Two small motors and their gears lie in an open-topped box in the floor of a toy car. The cover closes the box and keeps everything in its seat. Datum: floor, midway between axles; x forward, y left, z up, mm.

- Box walls: tops at z 44, 1.3 thick, at x −74.2 and −25.9.
- Bosses: 5.4 across, 2.05 pilots, tops at z 44, at (−20.5, ±17) and (−80.7, 0).
- Bearing plates: tops at z 44, y ±30.4 to ±32.3; each pushes up with up to 90 N.
- Motors: 20 mm cans, axes along y at z 30.4. One at x −65.4, y −17.9 to 7.1; the other at x −36.6, y −7.1 to 17.9.
- Rear rod: 3 mm, x −51, z 29.25.
- Gear pins: 1.5 mm, z 41.3, in ribs at (−59.1, −18.8) and (−42.9, 18.8).
- Gears reach z 51.9 at y ±21 to ±25.
- Four motor leads leave forward.
- Stay below z 58. Greased inside. 150,000 a year.

One piece has to hold down seven things at different heights, and a moulding does that with ribs. I use ABS with a 1.5 mm wall.

Two curved saddles grip each motor can. Ribs stop 0.02 mm above the gear pins and 0.05 mm above the rod, so these cannot climb out of their seats. The rim rests on the bearing plates and takes their push.

That push is up to 180 N in all, and about half goes to the single rear screw. A flange therefore leads from the rim to the rear ear, and beams from wall to wall stiffen the roof over the outer saddles. The ears are 2.4 mm thick. A ring under each fits round its boss and locates the cover.

The roof clears the gears by at least 0.7 mm. A notch 22 mm wide and 5 mm high in the front wall lets the leads out.

The part in CadQuery (millimetres):

```python
"""Gearbox cover."""

from math import atan2, copysign, cos, radians, sin, tan
import cadquery as cq


def polar(radius, angle):
    return cq.Vector(radius * cos(radians(angle)), radius * sin(radians(angle)), 0)


WALL = 1.5
RIB = 1.0  # at its tip
DRAFT = 0.75
RIB_DRAFT = 0.5
SIDES = (-1, 1)  # right, left
SHELL_BOSS = 5.4
SHELL_HOLE = 3.0
AXLE_X = 51
BAND = 1.8
TREAD = 2.7
WHEEL_R = 24.75  # the band lies tight on the rims, without its slack
AXLE_Z = WHEEL_R + BAND + TREAD
ROD_D = 3
MODULE = 0.5
PINION_TEETH, STEP_TEETH, OUTPUT_TEETH = 9, 41, 49
MESH_PLAY = 0.05
SEAT_PLAY = 0.04  # of the motor's nose, the gear pin and the bearing plate in the shell
PIN_ANGLE, MOTOR_ANGLE = 124, 240  # from the axle to the gear pin, from the pin to the motor
PIN_D = 1.5
PIN_AT = polar(MODULE * (PINION_TEETH + OUTPUT_TEETH) / 2 + MESH_PLAY, PIN_ANGLE)
MOTOR_AT = PIN_AT + polar(MODULE * (PINION_TEETH + STEP_TEETH) / 2 + MESH_PLAY, MOTOR_ANGLE)
CRADLE_Y = 18.8
PLATE_Y = (30.4, 32.3)
MOTOR_D = 20
GEARBOX_X, GEARBOX_Z = (-74.2, -25.9), 44  # middle of its walls, their top
COVER_Z, COVER_STEP_Y, COVER_STEP = 54.2, -12, 1.2
COVER_BEAM_Y = 16
COVER_SCREWS, COVER_EAR = [(-20.5, -17), (-20.5, 17), (-80.7, 0)], 2.4
WIRE_NOTCH = (22, 5)
MIDDLE_X = (GEARBOX_X[0] + GEARBOX_X[1]) / 2


def lean(height, draft=DRAFT):
    return height * tan(radians(draft))


def post(x, y, d, tip, root, draft=RIB_DRAFT):
    """A boss or a core pin: d across at its tip, wider toward its root."""
    height = abs(root - tip)
    return cq.Solid.makeCone(
        d / 2, d / 2 + lean(height, draft), height, cq.Vector(x, y, tip), cq.Vector(0, 0, root - tip)
    )


def rib(a, b, tip, root, thick=RIB):
    """A rib from a to b in plan, thick at its tip and wider toward its root."""
    a, b = cq.Vector(*a), cq.Vector(*b)
    middle = (a + b) * 0.5
    grow = 2 * lean(root - tip, RIB_DRAFT)
    plane = cq.Plane((middle.x, middle.y, root), b - a, (0, 0, -1))
    return (
        cq.Workplane(plane)
        .rect((b - a).Length + grow, thick + grow)
        .extrude(root - tip, taper=RIB_DRAFT)
    )


def in_gearbox(side, u, y):
    """The place in plan of a point of the right drive (side -1) or of its twin."""
    return -AXLE_X - side * u, side * y


def cover_skin(inset=0):
    """The stepped outside of the cover, set in by inset."""
    x0, x1, half = GEARBOX_X[0] - 0.7, GEARBOX_X[1] + 0.7, PLATE_Y[1] - 0.1
    step_y = COVER_STEP_Y + inset * tan(atan2(COVER_STEP, 1) / 2)
    low, high = COVER_Z - inset, COVER_Z + COVER_STEP - inset
    top = [(-40, 30), (40, 30), (40, high), (step_y + 1, high), (step_y, low), (-40, low)]
    plan = (
        cq.Sketch()
        .rect(x1 - x0 - 2 * inset, 2 * (half - inset))
        .vertices()
        .fillet(2.5 - inset)
    )
    walls = (
        cq.Workplane("XY", origin=(MIDDLE_X, 0, GEARBOX_Z - 1))
        .placeSketch(plan)
        .extrude(60 - (GEARBOX_Z - 1), taper=1)
    )
    return (
        cq.Workplane("YZ", origin=(x0 - 5, 0, 0))
        .polyline(top)
        .close()
        .extrude(x1 - x0 + 10)
        .intersect(walls)
    )


def wire_notch(reach=3):
    return (
        cq.Workplane("XY", origin=(GEARBOX_X[1] + (reach - 3) / 2, 0, GEARBOX_Z - 1))
        .rect(reach + 3, WIRE_NOTCH[0])
        .extrude(WIRE_NOTCH[1] + 1, taper=3)
    )


roof, beam_y = COVER_Z - 0.5, COVER_BEAM_Y
ribs = []
for side in SIDES:
    # saddles on the motor, hold-downs of the gear pin and of the rod
    motor = (
        cq.Workplane("XZ", origin=(in_gearbox(side, MOTOR_AT.x, 0)[0], 0, AXLE_Z + MOTOR_AT.y))
        .circle(MOTOR_D / 2)
        .extrude(30, both=True)
    )
    for y in (0.5, beam_y):
        saddle = rib(
            in_gearbox(side, MOTOR_AT.x - 6, y),
            in_gearbox(side, MOTOR_AT.x + 6, y),
            AXLE_Z + MOTOR_AT.y + 8.3,
            roof + 2,
        )
        ribs.append(saddle.cut(motor))
    # a beam from wall to wall carries the outer ones
    ribs.append(
        rib((GEARBOX_X[0], side * beam_y), (GEARBOX_X[1], side * beam_y), GEARBOX_Z + 0.3, roof + 2, WALL)
    )
    ribs.append(
        rib(
            in_gearbox(side, PIN_AT.x - 2, CRADLE_Y),
            in_gearbox(side, PIN_AT.x + 2, CRADLE_Y),
            AXLE_Z + PIN_AT.y + (PIN_D + SEAT_PLAY) / 2,
            roof + 2,
            1.2,
        )
    )
    for a, b in (((0, beam_y - 3.5), (0, beam_y + 1.5)), ((-3.5, beam_y), (3.5, beam_y))):
        ribs.append(
            rib(in_gearbox(side, *a), in_gearbox(side, *b), AXLE_Z + ROD_D / 2 + 0.05, roof + 2, 1.3)
        )

# the room that the ribs may fill
room = cover_skin(WALL / 2).union(
    cq.Workplane("XY", origin=(MIDDLE_X, 0, 20))
    .rect(GEARBOX_X[1] - GEARBOX_X[0], 60)
    .extrude(GEARBOX_Z - 20)
)

cover = cover_skin()
# ears, each with a ring that sits over its boss
ear = (
    cq.Sketch()
    .polygon([(-6, -5.5), (4.4, -4.2), (4.4, 4.2), (-6, 5.5), (-6, -5.5)])
    .vertices(">X")
    .fillet(3.6)
)
for x, y in COVER_SCREWS:
    way = copysign(1, x + AXLE_X)
    cover = cover.union(
        cq.Workplane(cq.Plane((x, y, GEARBOX_Z), (way, 0, 0), (0, 0, 1)))
        .placeSketch(ear)
        .extrude(COVER_EAR, taper=DRAFT)
    )
# a flange leads the beams' load to the single rear ear
flange = [(GEARBOX_X[0] + 0.3, beam_y + 3), (GEARBOX_X[0] - 1.8, beam_y + 3), (GEARBOX_X[0] - 4, 4)]
cover = cover.union(
    cq.Workplane("XY", origin=(0, 0, GEARBOX_Z))
    .polyline(flange + [(x, -y) for x, y in reversed(flange)])
    .close()
    .extrude(COVER_EAR, taper=DRAFT)
)
cover = cover.cut(cover_skin(WALL)).cut(wire_notch())
# the cover ends at the top of the gearbox walls
cover = cover.cut(
    cq.Workplane("XY", origin=(-AXLE_X, 0, GEARBOX_Z - 5)).rect(100, 100).extrude(5)
)
for part in ribs:
    cover = cover.union(part.intersect(room))
for x, y in COVER_SCREWS:
    cover = cover.union(cq.Workplane(obj=post(x, y, SHELL_BOSS + 2.4, GEARBOX_Z - 1.3, GEARBOX_Z)))
for x, y in COVER_SCREWS:
    cover = cover.cut(cq.Workplane(obj=post(x, y, SHELL_BOSS + 0.2, GEARBOX_Z, GEARBOX_Z - 2, 6)))
cover = cover.cut(
    cq.Workplane("XY", origin=(0, 0, GEARBOX_Z - 1))
    .pushPoints(COVER_SCREWS)
    .circle(SHELL_HOLE / 2)
    .extrude(4)
)

result = cover
```
